A robot's forearm is a closed tube that turns on a hollow reducer. This part joins the two.

Datum: the reducer's output face, z toward the forearm.

- Output: 76 mm across, standing 4 mm above a fixed case 90 mm across; twelve M4 threads on a 57 mm circle, one 3 mm dowel at radius 28.5.
- A fixed collar, 126 mm outside, ends at z = -7.
- Forearm: seats at z = 10 with a 76 mm recess, 5 mm deep. Twelve M5 screws on a 103 mm circle, reached from outside only, pass its 10 mm flange. A 4 mm dowel at radius 51.5 sets the angle. Its flange is 116 mm across.
- A cable sleeve snaps into a 30 mm hole in a 6 mm web on the output face; its flange is 36 mm across.
- Loads: 98 N m of torque and 220 N m of bending.
- An angle mark on the rim; workshop air; 600 a year.

No key reaches the output's screws once the tube is on, so the joint needs two screw circles: an inner one tightened first, and an outer one reached from outside.

All the fits are round and share one axis, so the part is turned from 6061-T6 bar and then drilled. The rim is 116 mm across and 16 mm high, from z = -6 to 10, which leaves 1 mm to the fixed collar. Underneath, a 76 mm bore centres on the output, and a 92 mm relief clears the fixed case by 1 mm.

The 6 mm web takes twelve M4 screws, whose heads lie in a 66 mm recess. At 3 N m each clamps about 3.7 kN. Together they carry 12 × 3.7 × 0.15 × 28.5 = 190 N m by friction, and bending adds at most 1.3 kN to one screw.

A 4 mm spigot centres the forearm. Its M5 threads run right through the rim, and a 4 mm reamed hole holds the angle. A small groove on the rim is the mark.

The part in CadQuery (millimetres):

```python
"""J4 hub. Here z = 0 is the rim's lower end, 6 mm below the reducer's output face."""

import cadquery as cq

CLEARANCE = {3: 3.4, 4: 4.5, 5: 5.5, 6: 6.6, 8: 9, 10: 11, 16: 18}
SPIGOT_PLAY = 0.03
MARK_D, MARK_OUT, MARK_LENGTH = 6, 1.5, 8  # a groove on each side of a joint; they line up at zero
UNIT_4_BODY, UNIT_4_OUT_Z = 90, 21
UNIT_4_OUT_D, UNIT_4_OUT_PCD, UNIT_4_OUT_N = 76, 57, 12
UNIT_4_PIN = (3, 28.5)
J4_SEAT_X = 146
HUB_D, HUB_START, HUB_FACE = 116, 161, 177
HUB_SPIGOT, HUB_SPIGOT_H = 76, 4
HUB_WEB, HUB_RECESS, HUB_BORE, HUB_PCD = 6, 66, 30, 103


def turned(*profile):
    """Revolves (diameter, height) pairs about the z axis."""
    return cq.Workplane("XZ").polyline([(d / 2, z) for d, z in profile]).close().revolve(360, (0, 0), (0, 1))


def reamed(d, depth):
    """A blind dowel hole, H7, over its drill."""
    return turned((0, 0), (d, 0), (d, -depth), (d - 0.2, -depth), (d - 0.2, -depth - 1), (0, -depth - 1 - 0.3 * (d - 0.2)))


HUB_H, HUB_FLOOR = HUB_FACE - HUB_START, J4_SEAT_X + UNIT_4_OUT_Z - HUB_START
HUB_OUTSIDE = [(HUB_D - 1, 0), (HUB_D, 0.5), (HUB_D, HUB_H - 0.5), (HUB_D - 1, HUB_H), (HUB_SPIGOT - SPIGOT_PLAY, HUB_H),
               (HUB_SPIGOT - SPIGOT_PLAY, HUB_H + HUB_SPIGOT_H - 0.5), (HUB_SPIGOT - 1, HUB_H + HUB_SPIGOT_H)]
HUB_INSIDE = [(HUB_RECESS, HUB_H + HUB_SPIGOT_H), (HUB_RECESS, HUB_FLOOR + HUB_WEB), (HUB_BORE + 1, HUB_FLOOR + HUB_WEB), (HUB_BORE, HUB_FLOOR + HUB_WEB - 0.5),
              (HUB_BORE, HUB_FLOOR), (UNIT_4_OUT_D, HUB_FLOOR), (UNIT_4_OUT_D, 3.5), (UNIT_4_OUT_D + 1, 3), (UNIT_4_BODY + 2, 3), (UNIT_4_BODY + 2, 0)]
HUB_DOWEL = (HUB_PCD / 2, 0, HUB_H)

hub = (
    turned(*HUB_OUTSIDE, *HUB_INSIDE)
    # output screws and dowel, through the web
    .copyWorkplane(cq.Workplane("XY", origin=(0, 0, HUB_FLOOR + HUB_WEB)))
    .polarArray(UNIT_4_OUT_PCD / 2, 180 / UNIT_4_OUT_N, 360, UNIT_4_OUT_N)
    .circle(CLEARANCE[4] / 2)
    .cutBlind(-HUB_WEB)
    .copyWorkplane(cq.Workplane("XY", origin=(0, 0, HUB_FLOOR + HUB_WEB)))
    .pushPoints([(UNIT_4_PIN[1], 0)])
    .circle(UNIT_4_PIN[0] / 2)
    .cutBlind(-HUB_WEB)
    # rim screws and dowel
    .copyWorkplane(cq.Workplane("XY", origin=(0, 0, HUB_H)))
    .polarArray(HUB_PCD / 2, 15, 360, 12)
    .circle(5 / 2)
    .cutBlind(-HUB_H)
    .cut(reamed(4, 6).translate(HUB_DOWEL))
)

# zero mark
mark = (
    cq.Workplane("XY", origin=(0, HUB_D / 2 + MARK_OUT, HUB_H - MARK_LENGTH))
    .circle(MARK_D / 2)
    .extrude(MARK_LENGTH + 1)
)
hub = hub.cut(mark)

result = hub
```
